- Fixed foot of a floor-mounted robot arm, held by M20 anchors. Datum: first axis at floor level, x forward, z up, in mm.
- On top, at z 215: a gear unit with a Ø430 body hanging down to z 150, and 24 M12 on Ø468. It centres no gear, so 0.15 play is harmless.
- Rear connector plate, 450 × 180, at x −450, centred at z 130: eight M6 at y ±70 and ±210, 79 above and below centre.
- Sealed cable gland at x −277, z 110: Ø64 body, four M6 on 80 × 56. M6 earth screw at y −90.
- Cover below the cable well, z 12: Ø462, eight M5 on Ø436.
- Stop lever, 40 wide and 20 thick, pivoted on M12 at x −415, z 248. It must stop at ±30° under 25 kN from the head.
- Zero pointer: two M6, 26 apart, z 215, radius 295, at 213°.
- Loads: 11 kN m tilting at rest and about 21 when the arm brakes hard; 7.8 kN m twisting.
- Room: 900 × 650. 1,500 a year.

The base needs a hollow for cables, a stiff seat for the gear unit and a broad foot. A sand casting in iron gives all three in one piece, poured foot up with cores for the well and the connector box.

The drum is Ø516 at its foot, with walls of about 18 mm. Round the gear unit's bore it thickens to a ring 38 mm deep, enough for the M12 threads. The bore is milled 0.12 mm wide, as no gear depends on it.

The foot is 746 × 560 mm and 30 mm thick. It stands on two machined rails 90 mm wide, so the middle needs no facing. Eight anchors share the tilting load. With the arm straight ahead, 21,000 × 0.25 / 0.394 gives about 13 kN on the outer ones; straight to the side, 21,000 × 0.235 / 0.461 gives them about 11 kN. The arm turns, so the worst pull comes when it reaches out near a corner: √(13.3² + 10.7²), about 17 kN on the anchor opposite.

A cast wall carries the gland and shuts the connector box off from the well. Two Ø44 posts, cast on the box beside the lever's pivot, take its blow at either side.

The part in build123d (millimetres):

```python
"""Base."""

import functools
import math
from collections import namedtuple
from build123d import *

STOCK = 4
DRAFT = 1.5
MILLED_PLAY = 0.12  # pilots that need no H7 and are too large for the boring head are this much wider
LEAD = 0.5  # lead-in chamfer
PLUG_THREAD = 9.728  # G1/8
PITCH = {3: 0.5, 4: 0.7, 5: 0.8, 6: 1, 8: 1.25, PLUG_THREAD: 0.907, 10: 1.5, 12: 1.75, 16: 2, 24: 3}
TAP_DRILL = {3: 2.5, 4: 3.3, 5: 4.2, 6: 5, 8: 6.8, PLUG_THREAD: 8.8, 10: 8.5, 12: 10.2, 16: 14, 24: 21}


def evenly(count):
    return [(k + 0.5) * 360 / count for k in range(count)]


def sin(angle):
    return math.sin(math.radians(angle))


def cos(angle):
    return math.cos(math.radians(angle))


def tan(angle):
    return math.tan(math.radians(angle))


Bolts = namedtuple("Bolts", "size circle angles tapped", defaults=[0])
Reducer = namedtuple("Reducer", "flange_d flange body_d body carrier_d length bore spigot case_bolts carrier_bolts")
REDUCER = {
    "S": Reducer(500, (32, 57), 430, (10, 122), 374, 122, 110, 306, Bolts(12, 468, evenly(24)), Bolts(16, 337, [a for a in evenly(16) if abs(a - 180) > 20])),
    "L": Reducer(325, (42, 70), 284, (24, 115), 266, 115, 60, 0, Bolts(12, 304, evenly(24), 28), Bolts(12, 240, [side + 13 * k for side in (0, 90, 180, 270) for k in range(-2, 3)], 26)),
    "U": Reducer(295, (44, 69), 255, (9, 108), 222, 108, 40, 0, Bolts(10, 276, evenly(16)), Bolts(16, 164, evenly(12), 30)),
    "R": Reducer(210, (22, 42), 170, (22, 82), 140, 82, 60, 90, Bolts(8, 192, evenly(16)), Bolts(10, 154, [side + a for side in (0, 180) for a in (-28, -12, 12, 28, 78, 102)], 19)),
    "B": Reducer(208, (29, 51), 170, (4, 74), 134, 74, 24, 78, Bolts(8, 190, [a for a in evenly(18) if a % 60 != 30]), Bolts(10, 106, [side + 24 * k for side in (90, 270) for k in range(-2, 3)])),
    "T": Reducer(160, (6, 49), 120, (6, 61), 112, 53, 24, 0, Bolts(6, 138, evenly(12), 16), Bolts(10, 88, evenly(6), 20)),
}
FOOT_REAR, FOOT_FRONT, FOOT_WIDTH, FOOT_HEIGHT, FOOT_RAIL = -446, 300, 560, 30, 90
BASE_R, BASE_TOP, BASE_RING, BASE_WALL = 258, 215, 38, 18
BOX_FRONT, BOX_WIDTH, BOX_TOP = -303, 540, 244
TUNNEL_WIDTH, TUNNEL_TOP = 390, 205
PANEL_X = -450
PANEL_Z = 130
PANEL_SIZE = (450, 180)
ANCHORS = [(sx * x, sy * y) for sx in (1, -1) for sy in (1, -1) for x, y in ((250, 235), (190, 245))]  # for M20 anchors
LOCATORS = [(274, 205), (274, -205)]
GLAND_AT, GLAND_WINDOW = (-277, 0, 110), 72  # on the wall that shuts the connector box off from the well
WELL_COVER_D = 462
WELL_COVER_AT = (0, 0, 12)
WELL_COVER_BOLTS = Bolts(5, 436, evenly(8))
LEVER_AT = (-415, 0, BOX_TOP + 4)
LEVER_WIDTH = 40
LEVER_THICK = 20
LEVER_SWING = 30
POST_D = 44
POST_ALONG = 65
POINTER_R = 295
POINTER_ANGLE = 213
GLAND_SCREWS = (80, 56)
EARTH_AT = (GLAND_AT[0], -90, GLAND_AT[2])
AXES = {"+X": (1, 0, 0), "-X": (-1, 0, 0), "+Y": (0, 1, 0), "-Y": (0, -1, 0), "+Z": (0, 0, 1), "-Z": (0, 0, -1)}


def plane(up, at=(0, 0, 0)):
    """up: the name of an axis, or a direction."""
    return Plane(tuple(at), x_dir=AXES["+Y" if "X" in up else "+X"], z_dir=AXES[up]) if up in AXES else Plane(tuple(at), z_dir=up)


def on(up, at=(0, 0, 0)):
    return plane(up, at).location


def polar(bolts):
    return [(bolts.circle / 2 * cos(a), bolts.circle / 2 * sin(a)) for a in bolts.angles]


def ring(up, centre, bolts):
    return [tuple(plane(up, centre).from_local_coords(p)) for p in polar(bolts)]


def corners(width, height):
    return [(sx * width / 2, sy * height / 2) for sx in (1, -1) for sy in (1, -1)]


def outline(points, at=Plane.XY):
    """A closed outline through (u, v) or (u, v, corner radius)."""
    with BuildSketch() as sketch:
        turning = sum(a[0] * b[1] - a[1] * b[0] for a, b in zip(points, [*points[1:], points[0]]))
        Polygon(*[p[:2] for p in (points if turning > 0 else points[::-1])], align=None)
        for u, v, radius in (p for p in points if len(p) > 2):
            fillet(sketch.vertices().sort_by_distance((u, v, 0))[0], radius)
    return at * sketch.sketch


def spun(points, at=Location()):
    """A solid of revolution from a half section of (r, z)."""
    with BuildPart() as solid:
        revolve(outline(points, Plane.XZ), Axis.Z)
    return at * solid.part


def disc(d, z0, z1, mode=Mode.ADD, bore=0, at=Plane.XY, points=((0, 0),)):
    """Extrudes discs or rings in the part that is being built."""
    with BuildSketch(at.offset(z0)) as sketch:
        with Locations(*points):
            Circle(d / 2)
            if bore:
                Circle(bore / 2, mode=Mode.SUBTRACT)
    extrude(sketch.sketch, z1 - z0, mode=mode)


def oblong(u0, u1, v0, v1, radius=0, at=Plane.XY):
    with BuildSketch() as sketch:
        with Locations(((u0 + u1) / 2, (v0 + v1) / 2)):
            RectangleRounded(u1 - u0, v1 - v0, radius) if radius else Rectangle(u1 - u0, v1 - v0)
    return at * sketch.sketch


def mound(u0, u1, v0, v1, radius, at, height, edge=0):
    """A drafted block that stands on a plane, with its top edge rounded."""
    lean = height * tan(DRAFT)
    with BuildPart() as block:
        loft([oblong(u0, u1, v0, v1, radius, at), oblong(u0 + lean, u1 - lean, v0 + lean, v1 - lean, radius - lean, at.offset(height))], ruled=True)
        if edge:
            fillet(block.faces().sort_by(Axis(at.origin, at.z_dir))[-1].edges(), edge)
    return block.part


def boss(up, at, d, height, stock=STOCK):
    """A drafted round pad under a machined face, with its stock."""
    return spun([(0, -height), (d / 2 + (height + stock) * tan(4), -height), (d / 2, stock), (0, stock)], on(up, at))


def blend(part, shape, radius, where=None):
    """Adds a shape to the part that is being built, with a cast fillet where the two meet."""
    add(shape)
    fillet([edge for edge in part.edges(Select.NEW) if not where or where(edge.center())], radius)


Cut = namedtuple("Cut", "kind name up points d depth cored", defaults=[0])


def faced(name, up, at, size, cored=0, stock=STOCK):
    """size: a diameter, or (width, height)."""
    return Cut("face", name, up, [at], size, stock + 1, cored)


def bored(name, up, at, d, depth, cored=0):
    return Cut("bore", name, up, [at], d, depth, cored)


def pilot(name, up, at, d, depth, cored):
    return bored(name, up, at, d + MILLED_PLAY, depth, cored)


def drilled(name, up, points, d, depth):
    return Cut("drill", name, up, points, d, depth)


def reamed(name, up, points, d, depth):
    return Cut("ream", name, up, points, d, depth)


def tapped(name, up, points, size, depth):
    return Cut("tap", name, up, points, size, depth)


def drill_depth(cut):
    """How far the drill's full diameter goes."""
    return cut.depth + (3 * PITCH[cut.d] if cut.kind == "tap" else 0)


def drill_point(d):
    return d / 2 * tan(20)


def machine(cuts):
    """Takes each feature out of the part that is being built."""
    tools = []
    for cut in cuts:
        at, deep = plane(cut.up, cut.points[0]), drill_depth(cut)
        if isinstance(cut.d, tuple):
            width, height = cut.d
            tools.append(extrude(oblong(-width / 2, width / 2, -height / 2, height / 2, 25, at), cut.depth, mode=Mode.PRIVATE))
            continue
        r = cut.d / 2
        if cut.kind in ("face", "spot"):
            section = [(0, 0), (r, 0), (r, deep), (0, deep)]
        elif cut.kind == "bore":
            section = [(0, -deep), (r, -deep), (r, -LEAD), (r + LEAD, 0), (0, 0)]
        elif cut.kind == "tap":
            core = TAP_DRILL[cut.d]
            section = [(0, -deep - drill_point(core)), (core / 2, -deep), (core / 2, -cut.depth), (r, -cut.depth), (r, 0), (0, 0)]
        else:
            section = [(0, -deep - drill_point(cut.d)), (r, -deep), (r, 0), (0, 0)]
        tool = spun(section)
        tools += [on(cut.up, p) * tool for p in cut.points]
    add(tools, mode=Mode.SUBTRACT)


def on_panel(y, z, x=PANEL_X):
    return (x, y, PANEL_Z + z)


PANEL_SCREWS = [(y, z) for y in (-210, -70, 70, 210) for z in (-79, 79)]
POINTER_AT, *POINTER_SCREWS = [tuple((Rot(0, 0, POINTER_ANGLE) * Pos(POINTER_R, y, BASE_TOP)).position) for y in (0, -13, 13)]
BASE_CUTS = [
    *[faced("foot", "-Z", ((FOOT_FRONT + FOOT_REAR) / 2, y * (FOOT_WIDTH - FOOT_RAIL) / 2, 0), (FOOT_FRONT - FOOT_REAR + 24, FOOT_RAIL + 20)) for y in (1, -1)],
    faced("reducer face", "+Z", (0, 0, BASE_TOP), 2 * BASE_R + 4, REDUCER["S"].body_d - 10),
    faced("pointer pad", "+Z", POINTER_AT, 64),
    faced("lever pad", "+Z", LEVER_AT, 64),
    pilot("reducer pilot", "+Z", (0, 0, BASE_TOP), REDUCER["S"].body_d, BASE_RING + 2, REDUCER["S"].body_d - 2 * STOCK),
    tapped("reducer", "+Z", ring("+Z", (0, 0, BASE_TOP), REDUCER["S"].case_bolts), 12, 23),
    tapped("pointer", "+Z", POINTER_SCREWS, 6, 12),
    tapped("lever", "+Z", [LEVER_AT], 12, 21),
    Cut("spot", "anchors", "+Z", [(x, y, FOOT_HEIGHT - 2) for x, y in ANCHORS], 42, 6),
    drilled("anchors", "+Z", [(x, y, FOOT_HEIGHT - 2) for x, y in ANCHORS], 22, FOOT_HEIGHT - 1.5),
    reamed("locating holes", "-Z", [(x, y, 0) for x, y in LOCATORS], 16, FOOT_HEIGHT + 3),
    faced("cover", "-Z", WELL_COVER_AT, WELL_COVER_D + 4, WELL_COVER_BOLTS.circle - 26),
    tapped("cover", "-Z", ring("-Z", WELL_COVER_AT, WELL_COVER_BOLTS), 5, 14),
    faced("connector face", "-X", on_panel(0, 0), (PANEL_SIZE[0] + 40, PANEL_SIZE[1] + 40)),
    tapped("connector plate", "-X", [on_panel(y, z) for y, z in PANEL_SCREWS], 6, 11),
    Cut("spot", "earth boss", "-X", [EARTH_AT], 20, STOCK + 1),
    tapped("gland and earth", "-X", [(GLAND_AT[0], y, GLAND_AT[2] + z) for y, z in corners(*GLAND_SCREWS)] + [EARTH_AT], 6, 14),
]


@functools.cache
def base_casting():
    half, floor = FOOT_WIDTH / 2, Plane.XY.offset(FOOT_HEIGHT - 6)
    top, wall = BASE_TOP + STOCK, BASE_WALL
    with BuildPart() as base:
        add(spun([(0, floor.origin.Z), (BASE_R, floor.origin.Z), (BASE_R - 5, top), (0, top)]))
        tunnel = mound(BOX_FRONT - 50, -120, -TUNNEL_WIDTH / 2, TUNNEL_WIDTH / 2, 20, floor, TUNNEL_TOP - floor.origin.Z, 8)
        box = mound(FOOT_REAR + 3, BOX_FRONT, -BOX_WIDTH / 2, BOX_WIDTH / 2, 32, floor, BOX_TOP - floor.origin.Z, 12)
        buttress = mound(200, 290, -100, 100, 22, floor, 162, 10)
        for shape in (tunnel, box, buttress):
            blend(base, shape, 8, lambda at: at.Z > FOOT_HEIGHT)
        add(mound(FOOT_REAR, FOOT_FRONT, -half, half, 42, Plane.XY.offset(-STOCK), FOOT_HEIGHT + STOCK, 5))
        add(spun([(0, 10), (BASE_R + 15, 10), (BASE_R + 15, FOOT_HEIGHT - 1), (BASE_R + 2, FOOT_HEIGHT + 2, 14), (BASE_R - 3, FOOT_HEIGHT + 20), (0, FOOT_HEIGHT + 20)]))
        add(boss("+Z", POINTER_AT, 50, 20))
        add(boss("+Z", LEVER_AT, LEVER_WIDTH, 14))
        add([Pos(*LEVER_AT) * Rot(0, 0, sign * LEVER_SWING) * boss("+Z", (POST_ALONG, sign * (POST_D + LEVER_WIDTH + 3) / 2, LEVER_THICK), POST_D, LEVER_THICK + 8, 0) for sign in (1, -1)])
        add(mound(-PANEL_SIZE[0] / 2, PANEL_SIZE[0] / 2, -PANEL_SIZE[1] / 2, PANEL_SIZE[1] / 2, 10, plane("-X", on_panel(0, 0, PANEL_X + 20)), 20 + STOCK))
        extrude(oblong(FOOT_REAR - 1, FOOT_FRONT + 1, FOOT_RAIL - half, half - FOOT_RAIL, at=Plane.XY.offset(1)), -STOCK - 2, mode=Mode.SUBTRACT)  # it stands on two rails
        # the hollow, open to the floor and the rear
        room, seat, mouth, ledge = BASE_R - wall - 3, REDUCER["S"].body_d / 2 - STOCK, WELL_COVER_BOLTS.circle / 2 - 13, WELL_COVER_AT[2] - STOCK
        add(spun([(0, -10), (room, -10), (room, ledge), (mouth, ledge), (mouth, floor.origin.Z), (room, floor.origin.Z, 5),
                  (room, BASE_TOP - BASE_RING, 8), (seat, BASE_TOP - BASE_RING), (seat, top + 1), (0, top + 1)]), mode=Mode.SUBTRACT)
        add(mound(FOOT_REAR + wall + 4, BOX_FRONT - wall, wall - BOX_WIDTH / 2, BOX_WIDTH / 2 - wall, 18, floor, BOX_TOP - wall - floor.origin.Z, 6), mode=Mode.SUBTRACT)
        for rear, front in ((BOX_FRONT - 40, GLAND_AT[0] + 5), (GLAND_AT[0] + wall, -130)):
            add(mound(rear, front, wall - TUNNEL_WIDTH / 2, TUNNEL_WIDTH / 2 - wall, 14, floor, BASE_TOP - BASE_RING - 4 - floor.origin.Z, 6), mode=Mode.SUBTRACT)
        add(mound(190, 290 - wall, wall - 100, 100 - wall, 12, floor, 138, 6), mode=Mode.SUBTRACT)
        extrude(oblong(-198, 198, -69, 69, 12, plane("-X", on_panel(0, 0, PANEL_X + 45))), 60, mode=Mode.SUBTRACT)
        add(mound(-58, 58, -44, 44, 8, plane("-X", GLAND_AT).offset(-8), 8))
        add(boss("-X", EARTH_AT, 18, 8))
        disc(GLAND_WINDOW, -2 * wall, STOCK, Mode.SUBTRACT, at=plane("-X", GLAND_AT))
        add(boss("-Z", (LEVER_AT[0], 0, LEVER_AT[2] - 38), 30, 22, 0))
    return base.part


with BuildPart() as base:
    add(base_casting())
    machine(BASE_CUTS)

result = base.part
```
